Control cables climb a hollow at the right of a drive's terminal bay. Wall it off from the live bars, whose edge is at x 188 and needs 5.5 mm of air. Datum: centre x 0, back y 0 (front −y), feet z 0.

- The chassis wall's inner face is x 197, from y −232 to −258. It has 4.9 mm rivet holes at y −247, z 50, 125, 200, 340 and 470. The front frame's flange has its rear face at y −369, from x 191 outward.
- The board plate's edge is x 188, front face y −293.5, from z 262 up. Above z 300 the cables turn inward in front of it. Behind it the hollow must stay shut past z 550.5, where the lower cover ends.
- Board brackets, 40 mm high at z 405 and 525, lie on the chassis wall from y −237 to −262, and go in 5 mm further forward.
- The cable plate, under 1 kg, slides in from the front and needs support: underside z 25, edge x 189, M5 screw at x 181, y −338.

Yearly need: 2,000.

The wall has two tasks at two heights. Below z 300 it must shut the whole depth of the bay; above, it must let cables out in front of the boards but not behind them. Both come from one 1.5 mm galvanised sheet, laser-cut and bent.

It lies on the chassis wall's inner face, so its own inner face is x 195.5, 7.5 mm from the nearest bar. The lower part reaches y −367.5, 1.5 mm from the front flange. Above z 300 only the rear part goes on, to z 570, 19.5 mm past the cover's edge. Its front edge turns in as a 7 mm lip that ends 2 mm from the board plate. A relief lies under the lip, where the wall steps. The cables bend over the lower part's raw top edge, so a self-adhesive edge protector 70 mm long must cover it from y −295 to −365.

Notches 42 mm high and 32 mm deep let the brackets lie on the chassis wall. They reach y −268, 1 mm past the brackets' most forward position. So the hollow isn't wholly shut: in front of each seated bracket a slit stays open, 6 mm wide and 42 mm high. It stops a 12 mm finger but not a stray wire, so the wall as drawn misses the need for a shut hollow. Before it is riveted in, a strip of self-adhesive polyester film, 20 mm wide and 60 mm high, must go over each notch on its outer face, from y −260 to −280. There the film clears the chassis wall, which ends at y −258, and the brackets, which come no further out than x 197.

At the foot a ledge 25 mm wide and 46 mm long bears the cable plate. Five rivets hold the wall.

The model, in build123d:

```python
"""Right wire duct."""

import math
from build123d import *

def both(*points):
    """Each point and its mirror image in the first coordinate."""
    return [(side * u, v) for u, v in points for side in (-1, 1)]


def grid(us, vs):
    return [(u, v) for v in vs for u in us]


def row(count, pitch, middle=0):
    return [middle + (k - (count - 1) / 2) * pitch for k in range(count)]


THIN = 1.5
SHEET = 2
CLEAR = {3: 3.4, 4: 4.5, 5: 5.5, 6: 6.6, 8: 9, 10: 11, 12: 13.5}
RIVET_HOLE = 4.9
FRONT = -372
GROOVE_REAR = -232
GROOVE_FRONT = -262
GROOVE_X = 199
GROOVE_Y = (GROOVE_REAR + GROOVE_FRONT) / 2
BAY_HALF = GROOVE_X - SHEET
FRAME_Y = FRONT + THIN
WIRE_DUCT_RIVETS = grid([GROOVE_Y], (*row(3, 75, 125), 340, 470))
WIRE_DUCT_TOP, WIRE_DUCT_LEDGE, WIRE_DUCT_LEDGE_Y = 300, 172, (-312, -358)
WIRE_DUCT_REAR_TOP, WIRE_DUCT_LIP_X = 570, 190  # behind the board plate the wall goes on up past the lower cover's edge
CABLE_PLATE_Z = 25
CABLE_PLATE_SCREWS = both((181, -338))
BEAM_Z = 525
BRACKET_W = 40
BRACKET_SHIFT = 5  # a bracket is put in from the middle so far forward, past the current sensor
PLATE_STANDOFF_Z, STANDOFF_H = (405, 725, 860), 30
BRACKET_Z = (*PLATE_STANDOFF_Z, BEAM_Z)
PLATE_Y = GROOVE_FRONT - STANDOFF_H - THIN  # its front face


def plane(axis, at):
    """The plane square to an axis. Sketches on it read (y, z), (x, z) or (x, y)."""
    return {"X": Plane.YZ.offset(at), "Y": Plane.XZ.offset(-at), "Z": Plane.XY.offset(at)}[axis]


def pad(axis, start, end, sketch, mode=Mode.ADD, taper=0):
    """Extrudes a sketch from one coordinate to another."""
    way = Vector(*(axis == name for name in "XYZ")) * math.copysign(1, end - start)
    extrude(plane(axis, start) * sketch, amount=abs(end - start), dir=way, taper=taper, mode=mode)


def cut(axis, start, end, sketch, taper=0):
    pad(axis, start, end, sketch, Mode.SUBTRACT, taper)


def drill(axis, start, end, d, points):
    cut(axis, start, end, discs(d, points))


def discs(d, points=((0, 0),)):
    with BuildSketch() as sketch:
        with Locations(*points):
            Circle(d / 2)
    return sketch.sketch


def rects(w, h, points=((0, 0),), r=0):
    with BuildSketch() as sketch:
        with Locations(*points):
            RectangleRounded(w, h, r) if r else Rectangle(w, h)
    return sketch.sketch


def rect(u0, u1, v0, v1, r=0, grow=0):
    return rects(abs(u1 - u0) + 2 * grow, abs(v1 - v0) + 2 * grow, [((u0 + u1) / 2, (v0 + v1) / 2)], r + grow)


def band(points, left, right, radius):
    """A band of even width beside a path, bent at each corner with that inner radius."""
    path = [Vector(*point) for point in points]
    ways = [(b - a).normalized() for a, b in zip(path, path[1:])]
    across = [Vector(-way.Y, way.X) for way in ways]
    with BuildSketch() as sketch:
        with BuildLine():
            for side in (left, -right):
                last = path[0] + across[0] * side
                for k, corner in enumerate(path[1:-1]):
                    angle = math.atan2(ways[k].cross(ways[k + 1]).Z, ways[k].dot(ways[k + 1]))
                    setback = (radius + (left if angle > 0 else right)) * math.tan(abs(angle) / 2)
                    start = corner - ways[k] * setback + across[k] * side
                    Line(last, start)
                    last = corner + ways[k + 1] * setback + across[k + 1] * side
                    TangentArc(start, last, tangent=ways[k])
                Line(last, path[-1] + across[-1] * side)
            for end in (0, -1):
                Line(path[end] + across[end] * left, path[end] - across[end] * right)
        make_face()
    return sketch.sketch


def fold(t, *points):
    """The section of a bent sheet, which lies to the left of the path."""
    return band(points, t, 0, t)


def right(points):
    return [point for point in points if point[0] > 0]


under, inner, rear = CABLE_PLATE_Z - THIN, BAY_HALF - THIN, GROOVE_REAR - 4
with BuildPart() as part:
    pad("Z", WIRE_DUCT_TOP - 4, WIRE_DUCT_REAR_TOP, fold(THIN, (WIRE_DUCT_LIP_X, PLATE_Y), (BAY_HALF, PLATE_Y), (BAY_HALF, rear)))  # its lip ends 2 mm short of the board plate's edge
    cut("X", WIRE_DUCT_LIP_X, BAY_HALF, rects(8, 8, [(PLATE_Y, WIRE_DUCT_TOP)]))  # relief under the lip
    pad("X", inner, BAY_HALF, rect(rear, FRAME_Y + 2 * THIN, under + 4, WIRE_DUCT_TOP, 2))
    pad("Y", *WIRE_DUCT_LEDGE_Y, fold(THIN, (WIRE_DUCT_LEDGE, under), (BAY_HALF, under), (BAY_HALF, under + 10)))
    cut("X", inner, BAY_HALF, rects(2 * (rear - GROOVE_FRONT + BRACKET_SHIFT + 1), BRACKET_W + 2, grid([rear], BRACKET_Z), 1))  # the plate brackets lie on the side
    drill("X", inner, BAY_HALF, RIVET_HOLE, WIRE_DUCT_RIVETS)
    drill("Z", under, CABLE_PLATE_Z, CLEAR[5], right(CABLE_PLATE_SCREWS))

result = part.part
```
